The control head of a softener needs a front that hides the drive and carries display and keys. Seen from the front, u is right and v up from the piston rod; depths are from the back plate; mm.

- Plate's edge: top arc through (−152, 94), (35, 131), (154, 120), mirrored about v = 40; ends at u −154 and 158; corners 22. Its lip stands 2.8 inside, 5 high.
- Plate's screw bosses: 14 high, at (95, −14), (20, 100), (−105, 35), for 3.5 x 13 screws.
- Drive: reaches 86.5 deep.
- Circuit board: 100 x 76, centred at (78, 44), its front 11 behind the panel's inner face. From that centre: screws at (±45, 33), (±38, −20); display 76 x 24 at (0, 14); keys 16 x 9 at u −20, 0, 20, v −18; buzzer at (41, −5).
- Keypad mat: located by two holes, 2 mm, at (±31, −18).
- Pressed by fingers, splashed. 20,000 a year.

The drive's 86.5 mm sets the depth. I make the cover 94 mm deep with a 2.5 mm wall, which leaves 5 mm in front of the drum.

It is an ABS moulding. With sides this deep I give them 4° of draft, and a 14 mm radius round the front edge.

Screws from the front would have to be over 80 mm long. Instead, three wells run down inside to the plate's bosses, so 13 mm screws do. Each well is 10.2 mm wide at its mouth and tapers to about 8 mm, still clear of the screw's head.

Four bosses, 11 mm long, hold the board at its distance, so the keys meet their switches. Short pegs locate the keypad. The panel is sunk by 0.8 mm, with openings for the display and three keys, and one slot, 9 x 1.8 mm, lets the buzzer be heard. Left open, it would pass a splash straight to the board 11 mm behind, so I have a waterproof acoustic membrane, 13 x 8 mm, glued behind it. This fits between the display's window and the keypad, with at least 2 mm of glue all round; a row of three slots, 3.5 mm apart, would leave less than 1 mm beside the window, whose glued rim reaches 2.5 mm past its opening.

The model, in CadQuery:

```python
"""Cover."""

import math
import cadquery as cq

COVER_T = 2.5
HEAD_V, HEAD_U, HEAD_CORNER = 40, (-154, 158), 22
HEAD_EDGE = ((-152, 54), (35, 91), (154, 80))  # three points of the top edge, above HEAD_V
COVER_H, COVER_DRAFT, COVER_R = 94, 4, 18
COVER_SCREWS, COVER_BOSS_H = ((95, -14), (20, 100), (-105, 35)), 14
PANEL_AT, PANEL_DEPTH = (78, 44), 0.8  # control panel
BOARD_GAP = 11
BOARD_SCREWS = ((-45, 33), (45, 33), (-38, -20), (38, -20))
WINDOW_V, WINDOW_SIZE = 14, (76, 24)
KEYS = (-20, 0, 20)
KEY_V = -18
KEY_SIZE = (16, 9)
PEG_U = 31
BUZZER_AT = (41, -5)


def slope(length, degrees):
    return length * math.tan(math.radians(degrees))


def post(d, start, end, at, draft=0):
    """A round boss or hole that narrows from start to end by its draft."""
    end_r = d / 2 - slope(abs(end - start), draft)
    return (
        cq.Workplane("XZ")
        .polyline([(0, start), (d / 2, start), (end_r, end), (0, end)])
        .close()
        .revolve(360, (0, 0, 0), (0, 1, 0))
        .translate((at[0], at[1], 0))
    )


def head_outline(inset=0):
    top, bottom = ([(u, HEAD_V + side * v) for u, v in HEAD_EDGE] for side in (1, -1))
    outline = (
        cq.Workplane("XY")
        .moveTo(*top[2])
        .threePointArc(top[1], top[0])
        .threePointArc((HEAD_U[0], HEAD_V), bottom[0])
        .threePointArc(bottom[1], bottom[2])
        .threePointArc((HEAD_U[1], HEAD_V), top[2])
        .close()
        .val()
    )
    outline = outline.fillet2D(HEAD_CORNER, outline.Vertices())
    return outline.offset2D(-inset)[0] if inset else outline


def cover_shell(inset=0):
    return (
        cq.Workplane("XY")
        .add(head_outline(inset))
        .toPending()
        .extrude(COVER_H - inset, taper=COVER_DRAFT)
        .faces(">Z")
        .edges()
        .fillet(COVER_R - COVER_DRAFT - inset)
    )


def on_panel(u, v):
    return PANEL_AT[0] + u, PANEL_AT[1] + v


inside = COVER_H - COVER_T
cover = cover_shell().cut(cover_shell(COVER_T))

recess = (
    cq.Workplane("XY", origin=(*PANEL_AT, COVER_H))
    .moveTo(-40, 44)
    .ellipseArc(110, 44, 90, 270, startAtCurrent=True)
    .lineTo(52, -44)
    .lineTo(52, 44)
    .close()
    .extrude(-PANEL_DEPTH)
    .edges("|Z and >X")
    .fillet(14)
)
cover = cover.cut(recess)

for at in COVER_SCREWS:  # screw wells
    cover = (
        cover.union(post(14, inside, COVER_BOSS_H, at, 0.8))
        .cut(post(10.2, COVER_H, COVER_BOSS_H + COVER_T, at, 0.8))
        .cut(post(3.8, COVER_BOSS_H, COVER_H, at))
    )
for u, v in BOARD_SCREWS:
    cover = cover.union(post(6.2, inside, inside - BOARD_GAP, on_panel(u, v), 0.6))
    cover = cover.cut(post(2.3, inside, inside - BOARD_GAP, on_panel(u, v)))
for u in (-PEG_U, PEG_U):
    cover = cover.union(post(2.6, inside, inside - 3, on_panel(u, KEY_V)))

panel = cq.Workplane("XY", origin=(*PANEL_AT, inside))
window = (
    panel.center(0, WINDOW_V)
    .rect(*WINDOW_SIZE)
    .extrude(COVER_T)
    .edges("|Z")
    .fillet(4)
)
cover = cover.cut(window)

panel = cq.Workplane("XY", origin=(*PANEL_AT, inside))
keys = (
    panel.pushPoints([(u, KEY_V) for u in KEYS])
    .rect(KEY_SIZE[0] + 0.6, KEY_SIZE[1] + 0.6)
    .extrude(COVER_T)
    .edges("|Z")
    .fillet(3.3)
)
cover = cover.cut(keys)

buzzer = (  # one slot, with a waterproof membrane glued behind it
    cq.Workplane("XY", origin=(*on_panel(*BUZZER_AT), inside))
    .slot2D(9, 1.8)
    .extrude(COVER_T)
)
cover = cover.cut(buzzer)

result = cover
```
